Output shaft for a toy gearmotor. One design must serve the left and the right side of the vehicle, with the wheel on either end.

Measure from the middle of the gearbox. A gear is pushed on from the minus end, and its face must stop at +0.7 mm. Its hub reaches back to -10.1 mm. A bearing bush is pushed on from each end: one stops at +10.1 mm, the other against the gear's hub. The next gear of the train, a compound one, has its large wheel beside the shaft from +1.2 to +3.6 mm, and its teeth reach to 2.7 mm from the shaft's axis. The wheel's bore runs from 14.4 to 30.9 mm on whichever side it is fitted, and the shaft must not stand out of it. All bores suit the common toy cross axle, 4.8 mm across with 1.8 mm ribs, and grip by small crush ribs.

The shaft carries up to 0.029 N m, and runs at up to 133 rpm. Fitting a wheel pushes on its end with about 55 N, which has to reach the bushes and not the gear teeth. 100,000 a year.

The bores settle the section: a 4.8 mm cross with 1.8 mm ribs. At 61 mm long the shaft ends 30.5 mm from the middle on both sides, just inside the wheel's outer face. Both ends are chamfered by 0.4 mm to enter the bores.

A plain cross has no shoulders, so two round collars, 4.9 mm across and 1.5 mm long, fill the corners between the ribs. One begins at +0.7 mm and stops the gear; the other ends at +10.1 mm and stops a bush. The first passes the compound gear's teeth with only 2.7 - 2.45 = 0.25 mm to spare, so it must not grow. A push on the plus end goes through the first collar and the gear's hub to the bush on the minus side. A push on the minus end goes through the second collar to the bush on the plus side.

Torque is no problem for acetal. Even a 2.5 mm round core alone would see 16 x 29 / (π x 2.5³) = 9.5 MPa. The shaft is moulded lying, parted through two ribs and gated at one end, which keeps the gate mark out of the seats.

CAD program (CadQuery, mm):

```python
"""Axle. It lies along z with its minus end at z = 0, so the middle of the gearbox is at z = 30.5. Two round collars are the shoulders of the output gear and of a bush; a push on either end goes through them to a bush and the case."""

import cadquery as cq

CROSS_D, CROSS_RIB = 4.8, 1.8    # toy cross axle standard
PINION_W = 3.2
GEAR_W = 2.4
GEAR_STEP = 2.9
GEAR_X = [-2 + k * GEAR_STEP for k in range(3)]      # pinion ends of the compound gears, from the axle back
OUTPUT_X = GEAR_X[0] + PINION_W - GEAR_STEP
AXLE_L, COLLAR_L = 61, 1.5       # it stands out on both sides, so that one gearmotor serves left and right
BUSH_X = 10.1


def cross(length):
    """Two crossed ribs, wider than the axle."""
    return (
        cq.Workplane("XY")
        .rect(2 * CROSS_D, CROSS_RIB)
        .extrude(length)
        .union(cq.Workplane("XY").rect(CROSS_RIB, 2 * CROSS_D).extrude(length))
    )


def cross_axle(length):
    return (
        cq.Workplane("XY")
        .circle(CROSS_D / 2)
        .extrude(length)
        .faces("<Z or >Z")
        .edges()
        .chamfer(0.4)
        .intersect(cross(length))
    )


axle = cross_axle(AXLE_L)
for x in (OUTPUT_X + GEAR_W, BUSH_X - COLLAR_L):
    collar = cq.Workplane("XY", origin=(0, 0, AXLE_L / 2 + x)).circle(CROSS_D / 2 + 0.05).extrude(COLLAR_L)
    axle = axle.union(collar)

result = axle
```
